In a robot joint, one plate has to do two jobs between the output flange and the gear's cup: pass the peak torque of 16 Nm, and hold the output bearing's inner ring against a hand's rare pull, equal to 2.7 kN.

Datum: the flange's rear face, z rearward. The flange has an Ø11 spigot, which centres the cup and not this plate. The bearing ring, 30 bore and Ø34.4 outside, stands 0.33 to 0.51 mm proud of the flange, 0.45 as a rule. Shims of 30 x 33.6 mm come in steps of 0.02 mm from 0.04 up. The cup's Ø23 boss seats at z 1.45, and its thin floor begins 0.4 mm further back.

On an 18.5 mm circle, every 30°, pass ten M2.5 screws (24 kN in all) and two Ø2.5 dowels, at 0 and 180°. A fixed ring of Ø37.6 surrounds the plate. Yearly need: 1,500.

I make this a stepped disc. Its hub of Ø29.8 is screwed hard between flange and cup, so the torque passes by friction. Its lip of Ø33.6 reaches over the bearing ring and works as a stiff spring.

The step is 0.5 mm. With the ring 0.45 mm proud and a 0.1 mm shim, the lip has to bend by 0.05 mm. Picking the shim keeps this between 0.04 and 0.06 mm for any ring, which I estimate at 1.8 to 2.7 kN; a hand may still open it. The lip is 0.95 mm thick and stays clear of the cup's floor.

Hub and lip are turned in one chucking from 7075, because the step sets the force. The disc is drilled while still on its stub, which is faced off last. The dowels locate it in 2.52 mm holes, so the bore is opened to 11.3 mm and leaves the spigot to the cup.

The model, in CadQuery:

```python
"""Bearing clamp. Its hub is screwed tight between flange and flexspline, and its lip nips the output bearing's inner ring through a shim."""

import math
import cadquery as cq

EDGE, LEAD_IN, SEAM = 0.2, 0.3, 0.1
M2_5_CLEAR = 2.7
CUP_DOWEL_D = 2.5
DOWEL_PLAY = 0.02
CLAMP_HUB_D, CLAMP_SUNK, CLAMP_NIP = 29.8, 0.45, 0.05
CLAMP_SHIM_T = 0.1  # picked from 0.04 to 0.22 in steps of 0.02, for a nip of 0.04 to 0.06 at any width of the inner ring
CUP_PCD, CUP_PLACES = 18.5, 12  # ten screws and two dowels
CLAMP_T = 1
BEARING_CLAMP_D = 33.6
CLAMP_BORE = 11.3


def on_circle(pcd, angles):
    """Points (x, y) at these angles."""
    return [(pcd / 2 * math.cos(a), pcd / 2 * math.sin(a)) for a in map(math.radians, angles)]


def bolt_circle(pcd, count, start=0):
    """Evenly spaced points (x, y)."""
    return on_circle(pcd, [start + 360 * k / count for k in range(count)])


CUP_PATTERN = bolt_circle(CUP_PCD, CUP_PLACES)
CUP_DOWELS = CUP_PATTERN[::CUP_PLACES // 2]
CUP_HOLES = [place for place in CUP_PATTERN if place not in CUP_DOWELS]

BEARING_CLAMP_L, CLAMP_STEP = CLAMP_SUNK + CLAMP_T, CLAMP_SUNK + CLAMP_SHIM_T - CLAMP_NIP

hub = cq.Workplane("XY").circle(CLAMP_HUB_D / 2).extrude(CLAMP_STEP).faces("<Z").edges().chamfer(EDGE)
lip = (
    cq.Workplane("XY", origin=(0, 0, CLAMP_STEP))
    .circle(BEARING_CLAMP_D / 2)
    .extrude(BEARING_CLAMP_L - CLAMP_STEP)
    .faces("<Z").edges().chamfer(SEAM)
)

result = (
    hub.union(lip)
    .faces(">Z").workplane(origin=(0, 0, 0)).hole(CLAMP_BORE)
    .faces("<Z").edges(cq.selectors.RadiusNthSelector(0)).chamfer(LEAD_IN)
    .faces(">Z").workplane(origin=(0, 0, 0)).pushPoints(CUP_HOLES).hole(M2_5_CLEAR)
    .faces(">Z").workplane(origin=(0, 0, 0)).pushPoints(CUP_DOWELS).hole(CUP_DOWEL_D + DOWEL_PLAY)
)
```
